We need 300 adapters a year to join a robot hand to an arm whose flange has a 31.5 mm spigot, four M4 threads on a 25 mm circle at 45°, 135°, 225° and 315°, and a 4 mm dowel on that circle at 0°. The hand's wrist plug sits on the other side with a 38 mm face, a 9.97 mm boss 2 mm long, four M2.5 screws on a 15 mm circle at 0°, 90°, 180° and 270°, and a 4 mm dowel standing 3 mm proud at 12.5 mm radius and 0°; its face may stand up to 10 mm from the end of the arm's spigot. The M4 × 8 arm bolts have heads 7 mm wide and 2.8 mm high, are turned from the hand's side and must end below the plug's face, and the joint carries a bending moment of 9.4 N m in dry rooms.

The two bolt patterns lie 45° apart, so both fit into one short disc. I turn it from 6061, drill it and anodise it clear.

A 31.53 mm recess, 4 mm deep, takes the arm's spigot, and a 4.03 mm hole takes its dowel. Cut to 31.5 and 4 mm they would have no play, and anodising narrows both by about 0.01 mm, so the adapter wouldn't go on. Both sizes are therefore measured after anodising, and leave 0.03 mm of play. Above the recess 8 mm of metal remains. The M4 heads lie in 8 mm wells 4 mm deep, so they end 1.2 mm below the plug's face, and 4 mm of thread enters the arm. At 9.4 N m the two far bolts each carry about 9,400 / (2 × 24.6) = 190 N.

The 10 mm bore centres the plug. Its dowel goes into a radial slot 5 mm long, so it only sets the angle and doesn't fight the bore. The slot lies over the hole for the arm's own dowel.

The outside tapers from 50 to 37.4 mm. Three blind pockets take out about 2.6 g.

The part in CadQuery (millimetres):

```python
"""Adapter. The pilot centres the wrist plug. Its dowel only clocks it, in a radial slot over the hole for the arm's dowel.
z = 0 is the recess's open rim, on the arm's side; the end of the arm's spigot lies at z = 4, the plug's face at z = 12."""

import cadquery as cq

RUN = 0.03
LEAD_IN = 0.3
CLEAR = {1.6: 1.8, 2: 2.2, 2.5: 2.7, 3: 3.2, 4: 4.5}
WRIST_PILOT = 10
WRIST_CIRCLE = 15
ADAPTER_D, ADAPTER_TOP_D, ADAPTER_H = 50, 37.4, 12
FLANGE_RECESS, FLANGE_DEPTH, FLANGE_CIRCLE, FLANGE_DOWEL, FLANGE_HEAD, FLANGE_HEAD_H = 31.5, 4, 25, 4, 8, 4  # fits an arm's flange ISO 9409-1-25-4-M4
DOWEL_SLOT_L, DOWEL_SLOT_DEPTH = 5, 3.5
POCKET_CIRCLE, POCKET_DEPTH = 27, 6.5

recess = (FLANGE_RECESS + RUN) / 2  # the recess and the arm's dowel hole are measured after anodising

part = (
    cq.Workplane("XZ")
    .polyline([
        (recess + LEAD_IN, 0), (ADAPTER_D / 2, 0), (ADAPTER_D / 2, 0.6), (ADAPTER_TOP_D / 2, ADAPTER_H), (WRIST_PILOT / 2 + LEAD_IN, ADAPTER_H),
        (WRIST_PILOT / 2, ADAPTER_H - LEAD_IN), (WRIST_PILOT / 2, FLANGE_DEPTH), (recess, FLANGE_DEPTH), (recess, LEAD_IN),
    ])
    .close()
    .revolve(360, (0, 0), (0, 1))
)

part = (
    part.faces(">Z").workplane(origin=(0, 0, ADAPTER_H)).tag("top")
    .polarArray(FLANGE_CIRCLE / 2, 45, 360, 4)
    .cboreHole(CLEAR[4], FLANGE_HEAD, FLANGE_HEAD_H)
    .workplaneFromTagged("top")
    .polarArray(WRIST_CIRCLE / 2, 0, 360, 4)
    .hole(2.5)
    .workplaneFromTagged("top")
    .polarArray(POCKET_CIRCLE / 2, 90, 180, 3)
    .hole(FLANGE_HEAD, POCKET_DEPTH)
    .workplaneFromTagged("top")
    .pushPoints([(FLANGE_CIRCLE / 2, 0)])
    .hole(FLANGE_DOWEL + RUN)
    .workplaneFromTagged("top")
    .pushPoints([(FLANGE_CIRCLE / 2, 0)])
    .slot2D(DOWEL_SLOT_L, FLANGE_DOWEL + RUN)
    .cutBlind(-DOWEL_SLOT_DEPTH)
)

slot_rim = cq.selectors.BoxSelector(
    (FLANGE_CIRCLE / 2 - 3, -2.5, ADAPTER_H - 1),
    (FLANGE_CIRCLE / 2 + 3, 2.5, ADAPTER_H + 1),
    boundingbox=True,
)
result = part.edges(slot_rim).chamfer(LEAD_IN)
```
